- A long coil spring in a robot's balancer could bow sideways as it is squeezed. This piece guides it from within.
- Datum: the face of the moving spring seat on which both spring and sleeve stand. A hub on the seat, 102.8 mm across, rises 20 mm from it.
- Spring: 130.1 mm inside, 17.5 mm wire, between 304 and 508 mm long in use. It is slid on from the free end.
- It needs guiding to past its middle, even at its longest.
- At full squeeze a 129 mm pilot on the opposite seat comes to 288 mm from the datum, and a guide 66 mm across, on the same axis, comes to 262 mm.
- The coils rub along it in grease at every stroke; it must not wear them or rattle loose.
- One per robot, 300 a year.

The coils rub here all day, so I choose acetal: it slides well on greased steel and doesn't mark the wire, where a nick could start a crack. Standard tube, 127 mm outside and 101.6 mm inside, leaves 1.5 mm to the coils all round and clears the 66 mm guide, so only the ends need turning.

The length is 282 mm. That is 55% of the spring at its longest, and still 6 mm short of the opposite pilot at full squeeze. The last 20 mm taper to 117 mm so that the coils slide on.

At the foot the bore opens to 103 mm for 22 mm, which centres the sleeve on the seat's hub. Four M6 threads, 18 mm deep on a 115 mm circle, lie in the middle of the wall and take screws from behind the seat.

CAD program (build123d, mm):

```python
"""Spring sleeve."""

import math
from typing import NamedTuple
from build123d import *

def polar(r, angle, about=(0, 0)):
    return (about[0] + r * math.cos(math.radians(angle)), about[1] + r * math.sin(math.radians(angle)))


def circle_of(count, d, first=0, about=(0, 0)):
    return [polar(d / 2, first + 360 * k / count, about) for k in range(count)]


class Hub(NamedTuple):
    """A circle that an outline wraps."""
    x: float
    y: float
    r: float


class Holes(NamedTuple):
    """Holes in the face that looks toward side, at that level. Spots are the other two coordinates, in x, y, z order."""
    name: str
    side: str
    level: float
    spots: list
    d: float
    depth: float
    kind: str = "drill"  # drill (through), blind, ream, tap or tap through
    counterbore: tuple = ()
    pitch: float = 0
    turn: float = 0  # of the face, about z


class Seat(NamedTuple):
    """A round machined recess from level down to floor; cored is the hole that is there before."""
    name: str
    side: str
    level: float
    spots: list
    d: float
    floor: float
    cored: float = 0
    fit: bool = False
    lead: tuple = ()  # width and length of a lead-in that isn't the usual one


class Flat(NamedTuple):
    """A rectangular patch that is milled down to level, from so high above it."""
    name: str
    side: str
    level: float
    spots: list
    size: tuple
    high: float = 3


LEAD_IN = 0.8
SEAT_BACK, SEAT_T, SEAT_STEP = -78, 16, 16  # the steps pilot the end coils past the middle of their wire
SEAT_HUB_D = 103
SEAT_HUB = SEAT_BACK + 52
MANDREL_D, MANDREL_BORE, MANDREL_L, MANDREL_CIRCLE = 127, 101.6, 282, 115  # the sleeve that guides the inner spring to past its middle


def outline(nodes, inset=0):
    """A face bounded anticlockwise by lines that wrap each Hub and turn at each corner (x, y, radius)."""
    def tangents(circles):
        ways = []
        for (a, ra), (b, rb) in zip(circles, circles[1:] + circles[:1]):
            ways.append((b - a).normalized().rotate(Axis.Z, math.degrees(math.asin((ra - rb) / (b - a).length))))
        return ways

    def left(way):
        return Vector(-way.Y, way.X)

    ways = tangents([(Vector(n[0], n[1]), n.r if isinstance(n, Hub) else 0) for n in nodes])
    arcs = []
    for node, before, after in zip(nodes, ways[-1:] + ways, ways):
        centre, r = Vector(node[0], node[1]), node[2]
        turn = math.degrees(math.atan2(before.cross(after).Z, before.dot(after)))
        if isinstance(node, Hub):
            turn %= 360
        else:
            r = math.copysign(r, turn)
            centre += left(before) * r - before * (r * math.tan(math.radians(turn / 2)))
        arcs.append([centre - left(before).rotate(Axis.Z, turn * k / 2) * (r - inset) for k in range(3)])
    edges = []
    for arc, following in zip(arcs, arcs[1:] + arcs[:1]):
        if (arc[0] - arc[2]).length > 1e-6:
            edges.append(Edge.make_three_point_arc(*arc))
        edges.append(Edge.make_line(arc[2], following[0]))
    return Face(Wire(edges))


def oblong(x0, x1, y0, y1, r=0):
    return [(x0, y0, r), (x1, y0, r), (x1, y1, r), (x0, y1, r)]


def prism(nodes, start, end, plane=Plane.XY, edge=0, inset=0):
    """An outline drawn out from start to end along the plane's normal, with rounded edges."""
    with BuildPart() as body:
        extrude(plane.offset(start) * outline(nodes, inset), amount=end - start, dir=plane.z_dir)
        if edge:
            ends = body.faces().filter_by(plane)
            fillet(ends.edges(), edge)
    return body.part


def turned(profile):
    """A body of revolution about z through the points (radius, z)."""
    with BuildPart() as body:
        with BuildSketch(Plane.XZ):
            Polygon(*profile, align=None)
        revolve(axis=Axis.Z)
    return body.part


def on_face(side, level, spot):
    """The place of a spot on a face, with z pointing out of the metal."""
    axis, point, normal = "XYZ".index(side[1]), list(spot), [0, 0, 0]
    point.insert(axis, level)
    normal[axis] = 1 if side[0] == "+" else -1
    return Plane(tuple(point), (0, 1, 0) if axis == 0 else (1, 0, 0), tuple(normal)).location


def mouths(cut):
    turn = Rot(0, 0, cut.turn if isinstance(cut, Holes) else 0)
    return [turn * on_face(cut.side, cut.level, spot) for spot in cut.spots]


def cutters(cut):
    """What a machined feature takes away."""
    if isinstance(cut, Flat):
        tool = prism(oblong(-cut.size[0] / 2, cut.size[0] / 2, -cut.size[1] / 2, cut.size[1] / 2, 9.5), 0, cut.high + 2)
    elif isinstance(cut, Seat):
        r, deep, (wide, long) = cut.d / 2, abs(cut.level - cut.floor), cut.lead or (LEAD_IN, LEAD_IN)
        tool = turned([(0, -deep), (r, -deep), *([(r, -long), (r + wide, 0)] if cut.fit else [(r, 0)]), (0, 0)])
    else:
        mouth = [(cut.d / 2, 0)]
        if cut.counterbore:
            wide, deep = cut.counterbore
            mouth = [(cut.d / 2, -deep), (wide / 2, -deep), (wide / 2, 0)]
        tip = 0.3 * cut.d * (cut.kind == "blind")
        tool = turned([(0, -cut.depth - tip), (cut.d / 2, -cut.depth), *mouth, (0, 0)])
    return [mouth * tool for mouth in mouths(cut)]


def features(*cuts):
    return {cut.name: cut for cut in cuts}


def chamfered(profile, c, only_at):
    """A stepped profile, drawn anticlockwise, with its square outer corners broken: all, or those at one level."""
    points = []
    for before, point, after in zip(profile[-1:] + profile, profile, profile[1:] + profile[:1]):
        a, b = Vector(*point) - Vector(*before), Vector(*after) - Vector(*point)
        if point[0] and only_at in (None, point[1]) and a.normalized().cross(b.normalized()).Z > 0.99:
            points += [(p.X, p.Y) for p in (Vector(*point) - a.normalized() * c, Vector(*point) + b.normalized() * c)]
        else:
            points.append(point)
    return points


def stepped(outside, inside=(), c=LEAD_IN, only_at=None):
    """The profile of steps (diameter, from z, to z), each list from the bottom up; a gap between two steps is a cone."""
    bore = [(d / 2, z) for d, *ends in inside for z in ends] or [(0, outside[0][1]), (0, outside[-1][2])]
    return chamfered([(d / 2, z) for d, *ends in outside for z in ends] + bore[::-1], c, only_at)


SPRING_BACK = [SEAT_BACK + SEAT_T + k * SEAT_STEP for k in range(2)]
SPRING_SLEEVE = stepped([(MANDREL_D, 0, MANDREL_L - 20), (MANDREL_D - 10, MANDREL_L)],  # the coils slide on over its cone
                        [(SEAT_HUB_D, 0, SEAT_HUB - SPRING_BACK[1] + 2), (MANDREL_BORE, SEAT_HUB - SPRING_BACK[1] + 2, MANDREL_L)], only_at=0)
SPRING_SLEEVE_CUTS = features(Holes("screws", "-Z", 0, circle_of(4, MANDREL_CIRCLE), 6, 18, "tap"))
blank = turned(SPRING_SLEEVE)
cuts = SPRING_SLEEVE_CUTS

with BuildPart() as piece:
    add(blank)
    add([tool for cut in cuts.values() for tool in cutters(cut)], mode=Mode.SUBTRACT)

result = piece.part
```
